- Does two jobs at the end of a motor shaft: clamps the parts stacked on it, and carries the magnet ring of the motor's encoder.
- Stations in mm along the axis.
- Shaft: M13.5 × 0.5 external thread, 28.5 to 33.2.
- Bearing inner ring: 17 to 19 mm diameter, rear face at 31.9. Press only on this.
- Hub under the bearing: ends at 31.6, with a 15.2 mm socket open from 27.9.
- Fixed plate and the bearing's outer ring: rear faces at 31.9.
- Magnet ring: 37 mm outside, stepped bore of 33 mm from 32.2 to 33 and 32 mm from there to 33.5; glued on.
- Board parts begin near 34.5 and must stay clear.
- Tightened to 3 N m; turns at up to 3,000 rpm; dry.
- Should not disturb the ring's field.
- 1,000 a year.

Only 2.6 mm lies between bearing and board parts, too little for a nut and a disc one behind the other. So the nut is the disc, and it finds its thread length forward, inside the hub's socket.

A 15.17 mm spigot reaches in to 29, which gives 4 mm of thread. Behind it, an 18.2 mm collar presses on the inner ring alone and lifts the disc 0.3 mm clear of the fixed plate.

The disc is 32.95 mm across and 0.8 thick. It fills the ring's step with 0.05 for glue, and the ring's lip stops on its rear face.

Two 2.2 mm holes on a 26 circle take a pin spanner. At 3 N m each bears 3/0.026 = 115 N, or 66 MPa, fine for 7075-T6, which is also non-magnetic.

Spigot, clamping face, thread and ring seat are turned in one chucking, so the ring runs true. The rear face follows from a collet.

CAD program (CadQuery, mm):

```python
"""Encoder disc. The shaft's nut, which carries the motor's encoder ring on its rim"""

import cadquery as cq

EDGE = 0.2
LEAD_IN = 0.3
ROOT = 0.2
SLIP = 0.03  # play of a pilot, and of a seat for retaining compound
BOND = 0.05  # play of a seat for epoxy
REAR_BEARING = (17, 23, 4, 1.6, 20)  # 6703
REAR_BEARING_Z = 27.9
REAR_BEARING_END = REAR_BEARING_Z + REAR_BEARING[2]
SHAFT_THREAD_D = 13.5
HUB_SHOULDER_D = 18.2
HUB_SOCKET_D = 15.2
DISC_D, DISC_Z, DISC_SPIGOT_Z, DISC_END = 33, 32.2, 29, 33  # disc and ring turn 1 clear of the board's tallest parts
DISC_HOLE_PCD, DISC_HOLE_D = 26, 2.2  # two holes for a pin spanner

bore_r = SHAFT_THREAD_D / 2
spigot_r = (HUB_SOCKET_D - SLIP) / 2
rim_r = (DISC_D - BOND) / 2

disc = (
    cq.Workplane("XZ")
    .moveTo(bore_r, DISC_SPIGOT_Z)
    .lineTo(spigot_r - LEAD_IN, DISC_SPIGOT_Z)
    .lineTo(spigot_r, DISC_SPIGOT_Z + LEAD_IN)
    .lineTo(spigot_r, REAR_BEARING_END - ROOT)
    .tangentArcPoint((spigot_r + ROOT, REAR_BEARING_END), relative=False)
    .lineTo(HUB_SHOULDER_D / 2, REAR_BEARING_END)
    .lineTo((HUB_SHOULDER_D + 0.6) / 2, DISC_Z)
    .lineTo(rim_r, DISC_Z)
    .lineTo(rim_r, DISC_END - EDGE)
    .lineTo(rim_r - EDGE, DISC_END)
    .lineTo(bore_r, DISC_END)
    .close()
    .revolve(360, (0, 0, 0), (0, 1, 0))
    .faces(">Z")
    .workplane(origin=(0, 0, DISC_END))
    .polarArray(DISC_HOLE_PCD / 2, 0, 360, 2)
    .hole(DISC_HOLE_D)
)

result = disc
```
